- Rocking beam at one side of a self-driving robot's base. It carries a driven wheel and, ahead of it, a castor, so that both stay on uneven floors.
- Datum: the wheel's axle, x forward, z up.
- Pivot: a 12 mm pin at x 70, z 25, in two pressed bushes, 14 mm outside and 15 long. The fork is 36.4 mm wide inside, less a 1 mm washer each side; its floor is at z 1.35.
- Axle: 15 mm with level flats, the upper at z 6. A 52 mm long cap clamps it from below with two M6 screws at x ±17, which reach 10 mm above that flat.
- Castor plate: top face at z -8.65, M6 threads at x 159 and 177. The castor touches the floor at x 145.
- Rubber buffers, 15 mm across, at x -47, tips at z 6.35 and 58.75. Travel about 5 degrees wheel-down, 7 wheel-up.
- Load: 290 N down at the pin, 12 N m of wheel torque. Wheel 57 mm outboard.
- 300 a year.

The beam has to join four interfaces at four heights, so I mill it from 6061 aluminium bar as one side profile, 34 mm wide. That width fits the fork with its washers and holds both bushes end to end.

The main beam is 37 mm deep, which leaves at least 11 mm of metal above and below the 14 mm bore. With 290 N at the pin, the bending there is 290 x 70 x 75 / 145 = 10.5 N m, or under 2 MPa. Stiffness and thread depth set the size, not strength.

The underside is flat at z 6 and seats directly on the axle's flat. Blind M6 threads 14 mm deep take the cap's screws. Ahead, the beam steps down to a 19 mm thick nose on the castor plate, with two clearance holes for screws from above.

The tail's underside is higher, which leaves it 26.5 mm deep, so that it meets the lower buffer at 4.7 degrees; its top meets the other at 7.2. Inside corners have a 10 mm radius, which suits a stout cutter.

The part in build123d (millimetres):

```python
"""Wheel carrier. The rocker, lying on its side: y is the height over the floor."""

from build123d import *

STEEL_THICK = 6.35
PITCH = {3: 0.5, 4: 0.7, 5: 0.8, 6: 1.0, 16: 1.0, 22: 1.5}
CLEAR = {3: 3.4, 4: 4.5, 5: 5.5, 6: 6.6}
WHEEL_R = 85
AXLE_FLATS = 12
CASTOR_H = 70
FRONT_CASTOR = (168, 96)
CHASSIS_Z = CASTOR_H
CHASSIS_TOP = CHASSIS_Z + STEEL_THICK
CARRIER_W, CARRIER_H, CARRIER_Y, CARRIER_R = 34, 37, 118, (3, 10)  # outside and inside corners
CARRIER_Z = WHEEL_R + AXLE_FLATS / 2
CARRIER_SHOULDER_X = 108  # where its back starts to fall to the nose
CARRIER_TAIL, CARRIER_NOSE, MOUNT, MOUNT_SCREW_X = (-57, 101.5), (186, 19), 60, 9  # the tail's end and underside; the nose's end and thickness
PIVOT_X = 70
PIVOT_Z = 110
CAP = (52, 34, 24.5)
CAP_SCREW_X = 17
CAP_THREAD = 14
BUSH = (12, 14, 15)
DOWN = (180, 0, 0)
FRONT = (90, 0, 0)
REAR = (-90, 0, 0)
BELOW = (Align.CENTER, Align.CENTER, Align.MAX)


def grid(pitch, at=(0, 0)):
    """The corners of a rectangular hole pattern."""
    return sorted({(at[0] + i * pitch[0] / 2, at[1] + k * pitch[1] / 2) for i in (-1, 1) for k in (-1, 1)})


MOUNT_SCREWS = [p for side in (1, -1) for p in grid((2 * MOUNT_SCREW_X, 0), (FRONT_CASTOR[0], side * CARRIER_Y))]


def holes(d, points):
    """Round holes in a sketch."""
    with Locations(*points):
        Circle(d / 2, mode=Mode.SUBTRACT)


def bores(d, depth, places):
    """Holes that go in along -z of each place."""
    with Locations(*places):
        Cylinder(d / 2, depth, align=BELOW, mode=Mode.SUBTRACT)


def blind_threads(d, depth, places):
    bores(d, depth, places)
    bores(d - PITCH[d], depth + 4 * PITCH[d], places)


def lead_ins(d, size, places):
    with Locations(*places):
        Cone(d / 2, d / 2 + size, size, align=BELOW, mode=Mode.SUBTRACT)


def on_front(points, y):
    return [Location((x, y, z), FRONT) for x, z in points]


def on_rear(points, y):
    return [Location((x, y, z), REAR) for x, z in points]


NOSE_TOP = CHASSIS_TOP + CARRIER_NOSE[1]
CARRIER_CAP_SCREWS = on_front([(x, CARRIER_W / 2) for x in (-CAP_SCREW_X, CAP_SCREW_X)], CARRIER_Z)
CARRIER_MOUNT_SCREWS = on_rear([(x, CARRIER_W / 2) for x, _ in MOUNT_SCREWS[:2]], NOSE_TOP)

(tail, tail_z), nose, top = CARRIER_TAIL, CARRIER_NOSE[0], CARRIER_Z + CARRIER_H
seat, pad = CAP[0] / 2 + 2, FRONT_CASTOR[0] - MOUNT / 2 + 4
inside = [(-seat - 8, tail_z), (pad - 20, CARRIER_Z), (pad + 2, NOSE_TOP)]
outside = [(tail, top), (tail, tail_z), (-seat, CARRIER_Z), (pad, CHASSIS_TOP), (nose, CHASSIS_TOP), (nose, NOSE_TOP), (CARRIER_SHOULDER_X, top)]
with BuildPart() as carrier:
    with BuildSketch() as side:
        Polygon(*outside[:2], inside[0], outside[2], inside[1], *outside[3:6], inside[2], outside[6], align=None)
        for corners, radius in zip((outside, inside), CARRIER_R):
            fillet([side.vertices().sort_by_distance(corner)[0] for corner in corners], radius)
        holes(BUSH[1], [(PIVOT_X, PIVOT_Z)])
    extrude(amount=CARRIER_W)
    lead_ins(BUSH[1], 0.5, [Location((PIVOT_X, PIVOT_Z, CARRIER_W)), Location((PIVOT_X, PIVOT_Z, 0), DOWN)])
    blind_threads(6, CAP_THREAD, CARRIER_CAP_SCREWS)
    bores(CLEAR[6], CARRIER_NOSE[1], CARRIER_MOUNT_SCREWS)

result = carrier.part
```
